A carrier 146 mm long travels at up to 2 m/s above a flat aluminium barrel, 1 mm clear of it, and dust must not get in through that gap from either side. In the carrier's underside, 13.5 mm either side of the middle, runs a dovetail groove 2.2 mm wide at the mouth, 3.8 mm at the root and 2.2 mm deep, open at both ends until end pieces close it; the barrel's flat top extends 4.5 mm outward from the groove's centre. Two M6 threaded holes on the groove's centre line, 45 mm either side of the carrier's middle, run down through the groove to the underside; the screws in them end 3.1 mm above the underside. Expect -10 to +80 °C and a need for 10,000 a year.

The gap is the same along the whole carrier, so a length of extruded profile, sawn off, is enough. Soft polyurethane bends easily and stands rubbing.

The head is a dovetail about 3.1 mm wide at its widest, loose enough to slide into the groove from the end. Below it a thin lip leans outward, toward the dust, and its tip lies 1.9 mm from the groove's centre, still on the flat top. Standing free, the lip reaches 1.5 mm below the carrier. The head has 0.1 mm of room above it, which is taken up first. In a 1 mm gap the lip is therefore bent by at most 0.4 mm, which also takes up wear.

Alone, the wiper would let dust pass at the two M6 holes: they are wider than the groove, and 1 mm stays open between the head and each screw. So before the screws go in, a disc of soft closed-cell foam, 6 mm across and 2 mm thick, is laid on the head in each hole, and the screw squeezes it to 1 mm.

The piece is 146 mm long, flush with the carrier, and its head is glued into the last 5 mm of the groove at each end with a flexible polyurethane adhesive. A loose piece, 1.4 mm shorter so that it can grow at 80 °C without buckling between the end pieces, would leave 1.4 mm in all open at the ends at 20 °C, where dust can pass. An over-long piece, squeezed in, is less sure: at 80 °C it takes a lasting set and can then be too short in the cold. Free, the piece would shrink by about 0.6 mm against the carrier at -10 °C and grow by about 1.1 mm at 80 °C. To hold it takes only a few newtons in so soft a piece, which the glue bears, and the groove keeps it from buckling.

The part in CadQuery (millimetres):

```python
"""Side wiper."""

import cadquery as cq

CAP_GRID = 36
LOBE_R = 5.5
BARREL_TOP = CAP_GRID / 2 + LOBE_R
CARRIER_UNDER = 24.5
CARRIER_END = 73
SIDE_W, SIDE_ROOT_W, SIDE_DEPTH, SIDE_PRESS = 2.2, 3.8, 2.2, 0.5  # side wipers
SIDE_L = 2 * CARRIER_END  # flush with the carrier; its ends are glued into the groove


def mirrored(points, x=1, y=1):
    """A symmetric outline from its one half."""
    return [*points, *[(x * a, y * b) for a, b in reversed(points)]]


def side_wiper_section():
    """A dovetail with a lip that leans outward on the barrel, drawn as it stands free; z = 0 is the carrier's underside."""
    edge, neck, root = BARREL_TOP - SIDE_PRESS - CARRIER_UNDER, SIDE_W / 2 - 0.15, SIDE_ROOT_W / 2 - 0.35
    head = mirrored([(neck, 0.2), (root, SIDE_DEPTH - 0.5), (root - 0.25, SIDE_DEPTH - 0.1)], x=-1)
    return [*head, (-0.4, 0.1), (1.9, edge), (2.15, edge + 0.5), (0.8, 0)]


result = cq.Workplane("YZ").polyline(side_wiper_section()).close().extrude(SIDE_L / 2, both=True)
```
